An LTE whip aerial has to stand on the outside of a robot's 3 mm plastic door. Its shank is 13 mm thick and the whip is 245 mm long; the lead comes out of the shank's hollow lower end and must pass hidden into the door through a 10 mm hole, 10 mm below that end. The whip runs parallel to the door, its axis 10 mm off the surface. Two 3.4 mm holes in the door, 13 mm each side of the whip's axis and level with its lower end, are open from behind. Passers-by will knock the whip, say with 20 N at the tip, and nothing should stand more than 40 mm off the door. One is fitted to each of 50 robots a year, out in the rain.

The lead has to turn a corner inside the part. Crossing holes could be drilled, but a print has them from the start and needs no mould at 50 a year. I print it in PA12 powder and paint it.

A 36 mm post stands on the door. The shank is bonded into a 13.3 mm bore that starts at the post's middle, so 18 mm of it are held. A knock of 20 N at 245 mm is 4.9 N m, which presses the bore with about 7 MPa. Below the shank a 9 mm passage leads to a 10 mm hole that meets the one in the door.

Two 2.3 mm pilot holes take tapping screws from inside, with 5 mm of nylon between them and the bore. A 62 mm disc on the post, 32 mm off the door at its face, covers the whip's root, so a side blow there meets the disc first.

The model, in CadQuery:

```python
"""Aerial mount. The lead leaves the hollow end of the aerial's shank, and is threaded ahead of it, past the shoulder and into the door."""

import cadquery as cq

AERIAL_HOLE = 10
MOUNT_D = 62
BOND_LINE = 0.1
PILOT = 2.3

AERIAL_SCREWS, AERIAL_SEAT, AERIAL_LEAD = [(-13, 0), (13, 0)], (0, 0, 10), (0, -10, 0)

mount = (
    cq.Workplane("XZ")
    .moveTo(0, BOND_LINE)
    .lineTo(18, BOND_LINE)
    .lineTo(18, 18)
    .lineTo(MOUNT_D / 2 - 4, 18)
    .tangentArcPoint((MOUNT_D / 2, 18 + 4), relative=False)
    .lineTo(MOUNT_D / 2, 32 - 8)
    .tangentArcPoint((MOUNT_D / 2 - 8, 32), relative=False)
    .lineTo(0, 32)
    .close()
    .revolve(360, (0, 0, 0), (0, 1, 0))
)

shank = cq.Workplane("XZ", origin=AERIAL_SEAT).circle(13.3 / 2).extrude(-40)
passage = cq.Workplane("XZ", origin=AERIAL_SEAT).circle((AERIAL_HOLE - 1) / 2).extrude(-AERIAL_LEAD[1])
lead = cq.Workplane("XY", origin=AERIAL_LEAD).circle(AERIAL_HOLE / 2).extrude(15)
screws = cq.Workplane("XY").pushPoints(AERIAL_SCREWS).circle(PILOT / 2).extrude(9)

result = mount.cut(shank).cut(passage).cut(lead).cut(screws)
```
